- Stiff lining under the silicone glove, at the back of a prosthetic hand's heel and up both sides of the palm.
- x is across, y toward the back of the hand, z up from the wrist face.
- The glove over it is 1.2 mm thick. Its outside runs from x = -26.5 to 26 at z = 33, -37.5 to 36.6 at z = 50, and -42 to 40 at z = 82; its back is near y = 23.
- A palm shell meets it at y = 0 and starts at z = 28.6.
- A back cover ("back shell" in the code) takes the skin above z = 42 behind y = 13, with the glove's 1.2 mm lip trapped between. From z = 82 on the little finger's side (-x) and 90 on the thumb's, its edge slants forward to y = 0.6. A 12 mm wide tongue at its foot hooks in behind the heel band, at y = 18.8 to 20.2 and down to z = 40, and holds the foot down.
- The glove's top edge is at z = 87 on the little finger's side and 96 on the thumb's. A metal rim stands above it, ahead of y = 0.4.
- The metal frame leaves about 2 mm inside the glove at the sides, and 1.6 mm at the tightest place, on the thumb's side near y = 9.5, z = 84. Its back face is y = 16, with an M2 thread 3.8 mm deep at x = 0, z = 34.5.
- It carries the stretched glove and the hand's rest on a table. 600 a year.

The glove needs a smooth, stiff form under it, and only about 2 mm is free beside the frame. A 1.4 mm wall fits there, with only 0.1 to 0.2 mm to spare at the tightest place. PC-ABS moulds well at that thickness and is tough enough for a hand that rests on tables.

The shell is a U: a band across the heel, with two arms up the sides. Its edge stays 1.2 mm back from the cover's edge, which makes the groove for the glove's lip. At the seam it stops at y = 0.3, so that it doesn't ride on the palm shell. The skin leans with 1.2 degrees of draft and the mould opens toward the back.

One screw holds it. A hollow boss, 6.6 mm across at its foot, reaches in to the frame at y = 16 and has a 1 mm floor. An M2 x 4 pan screw then has 3 mm of thread, and its head lies well below the skin, so the glove runs over a hole and not over a bump.

The model, in CadQuery:

```python
"""Heel shell."""

import math
import cadquery as cq

BACK = (0, 1, 0)
FAR = 150  # cutters reach this far
BOARD_T = 1
PALM_ROWS = [(28.2, -24, 24, -24, 24, 2, 2, 0), (33, -26.5, 26, -23.2, 23.6, 2.3, 2.1, 0), (40, -33, 32, -21.4, 23.2, 2.9, 2.4, 0), (50, -37.5, 36.6, -19.2, 23, 3.4, 2.7, 0),
             (66, -40.5, 39, -16.6, 23, 3.6, 2.8, 1.5), (82, -42, 40, -14.8, 23, 3.6, 3, 3), (96, -42.5, 40.5, -14, 23, 3.6, 3.1, 3.5), (112, -42, 40.4, -14, 22.8, 3.5, 3.1, 3.5), (130, -40.5, 39, -14, 22, 3.4, 3.1, 3.5)]
HOLLOW_X, HOLLOW_W = 2, 19
GLOVE_WALL = 1.2
LINER_WALL = 1.4
GLOVE_LIP = 1.2  # its edge turns in over the palm and heel shells, and is trapped there by the rim and the back shell
GLOVE_LINE = [(-48, 85.5), (-28, 90.4), (-12, 93.6), (7, 95.8), (26, 96.6), (48, 96)]
SHELL_EDGE_Y, SHELL_FOOT = 0.6, 42.5
SHELL_FLAP = (85, 96.5)  # height at which the side flaps begin, on the little finger's side and on the thumb's
HEEL_SCREW = (0, 34.5)
FRAME_BACK = 16


def outline(plane, points):
    """A closed wire through corners (u, v), or (u, v, radius) where they are rounded."""
    wire = plane.moveTo(*points[0])
    for before, p, after in zip(points, points[1:], points[2:] + points[:1]):
        if len(p) == 2:
            wire = wire.lineTo(*p)
            continue
        at, r = cq.Vector(*p[:2]), p[2]
        a, b = (cq.Vector(*before[:2]) - at).normalized(), (cq.Vector(*after[:2]) - at).normalized()
        half = a.getAngle(b) / 2
        start, end = at + a * (r / math.tan(half)), at + b * (r / math.tan(half))
        middle = at + (a + b).normalized() * (r / math.sin(half) - r)
        wire = wire.lineTo(start.x, start.y).threePointArc((middle.x, middle.y), (end.x, end.y))
    return wire.close().val()


def peg(at, along, d, length, draft=0):
    at, along = cq.Vector(*at), cq.Vector(*along)
    if draft:
        return cq.Solid.makeCone(d / 2, d / 2 + length * math.tan(math.radians(draft)), length, at, along)
    return cq.Solid.makeCylinder(d / 2, length, at, along)


def row_at(rows, share):
    """The row at a share of the way along a body, on curves that never overshoot the given rows."""
    steps = [math.hypot(b[0] - a[0], max(abs(v - u) for u, v in zip(a[1:5], b[1:5]))) for a, b in zip(rows, rows[1:])]
    rates = [[(v - u) / h for u, v in zip(a, b)] for a, b, h in zip(rows, rows[1:], steps)]
    slopes = [rates[0], *([2 * p * q / (p + q) if p * q > 0 else 0 for p, q in zip(a, b)] for a, b in zip(rates, rates[1:])), rates[-1]]
    s, k = share * sum(steps), 0
    while k < len(steps) - 1 and s > steps[k]:
        s, k = s - steps[k], k + 1
    t, h = s / steps[k], steps[k]
    return [(1 + 2 * t) * (1 - t) ** 2 * a + t * (1 - t) ** 2 * h * p + t * t * (3 - 2 * t) * b + t * t * (t - 1) * h * q for a, b, p, q in zip(rows[k], rows[k + 1], slopes[k], slopes[k + 1])]


def skin_point(row, angle, draft):
    """A point of a row's outline: 0 to pi runs over the back, 0 to -pi over the front."""
    z, x0, x1, front, back, full_back, full_front, hollow = row
    high, power = (back, full_back) if angle > 0 else (front, full_front)
    rise = round(abs(math.sin(angle)), 12) ** (2 / power)
    x = (x0 + x1) / 2 + ((x1 - x0) / 2 - draft * abs(high) * rise) * math.copysign(abs(math.cos(angle)) ** (2 / power), math.cos(angle))
    return cq.Vector(x, rise * (high + (angle < 0) * hollow * math.exp(-((x - HOLLOW_X) / HOLLOW_W) ** 2)), z)


def spaced(points, count):
    """Points at even steps along a fine line of points."""
    run = [0]
    for a, b in zip(points, points[1:]):
        run.append(run[-1] + (b - a).Length)
    spots, i = [points[0]], 0
    for k in range(1, count):
        s = run[-1] * k / count
        while run[i + 1] <= s:
            i += 1
        spots.append(points[i] + (points[i + 1] - points[i]) * ((s - run[i]) / (run[i + 1] - run[i])))
    return [*spots, points[-1]]


def row_wire(row, draft, count):
    edges = []
    for side in (1, -1):
        points = spaced([skin_point(row, side * k * math.pi / 200, draft) for k in range(201)], count)
        ways = [cq.Vector(-draft, way * side, 0).normalized() * (points[1] - points[0]).Length for way in (1, -1)]
        edges.append(cq.Edge.makeSpline(points, tangents=ways, parameters=list(range(count + 1)), scale=False))
    return cq.Wire.assembleEdges(edges)


PALM_DRAFT = math.tan(math.radians(1.2))


def palm(wall, count=18, sections=18):
    """The room inside the palm's wall, a smooth solid along z which runs 1 past both ends."""
    rows = PALM_ROWS
    near = [(rows[max(k - 1, 0)], rows[min(k + 1, len(rows) - 1)]) for k in range(len(rows))]
    rows = [(r[0], *(r[i] + wall * math.hypot(1, (b[i] - a[i]) / (b[0] - a[0])) * (1 if i % 2 else -1) for i in range(1, 5)), *r[5:]) for r, (a, b) in zip(rows, near)]
    rows = [(rows[0][0] - 1, *rows[0][1:]), *rows[1:-1], (rows[-1][0] + 1, *rows[-1][1:])]
    wires = [row_wire(row_at(rows, k / (sections - 1)), PALM_DRAFT, count) for k in range(sections)]
    return cq.Workplane(obj=cq.Solid.makeLoft(wires))


def under(line, drop=0):
    """All that lies below a smooth line in the palm view (x, z), drawn out along y."""
    return (
        cq.Workplane("XZ")
        .spline([(x, z - drop) for x, z in line])
        .lineTo(line[-1][0], 0)
        .lineTo(line[0][0], 0)
        .close()
        .extrude(FAR / 2, both=True)
    )


def shell_field(gap=0):
    """The part of the palm's skin that the back shell takes, grown by gap."""
    wires = []
    for x, flap in zip((-60, 60), SHELL_FLAP):
        edge = [(SHELL_EDGE_Y - gap, FAR), (SHELL_EDGE_Y - gap, flap + 4 - gap, 6 + gap), (10.5 - gap, flap - 5 - gap, 12 - gap), (13 - gap, SHELL_FOOT - 0.5 - gap, 8 + gap), (45, SHELL_FOOT + 1.2 - gap), (45, FAR)]
        wires.append(outline(cq.Workplane("YZ", origin=(x, 0, 0)), edge))
    return cq.Solid.makeLoft(wires, True)


LINER_OUT, LINER_IN, LINER_FOOT, LINER_SEAM = GLOVE_WALL, GLOVE_WALL + LINER_WALL, 28.6, 0.3

at = (HEEL_SCREW[0], FRAME_BACK, HEEL_SCREW[1])
heel = cq.Workplane(origin=(0, LINER_SEAM, LINER_FOOT)).box(100, 30 - LINER_SEAM, FAR - LINER_FOOT, centered=(True, False, False))
liner = (
    palm(LINER_OUT)
    .intersect(heel)
    .intersect(under(GLOVE_LINE, GLOVE_LIP + 0.2))
    .cut(palm(LINER_IN).cut(peg(at, BACK, 6.6, 10, 2)))
    .cut(shell_field(GLOVE_LIP))
    .cut(peg((at[0], at[1] + BOARD_T, at[2]), BACK, 4.4, 10, 2))  # the screw's head lies sunk under the glove
    .cut(peg(at, BACK, 2.3, 3))
)

result = liner
```
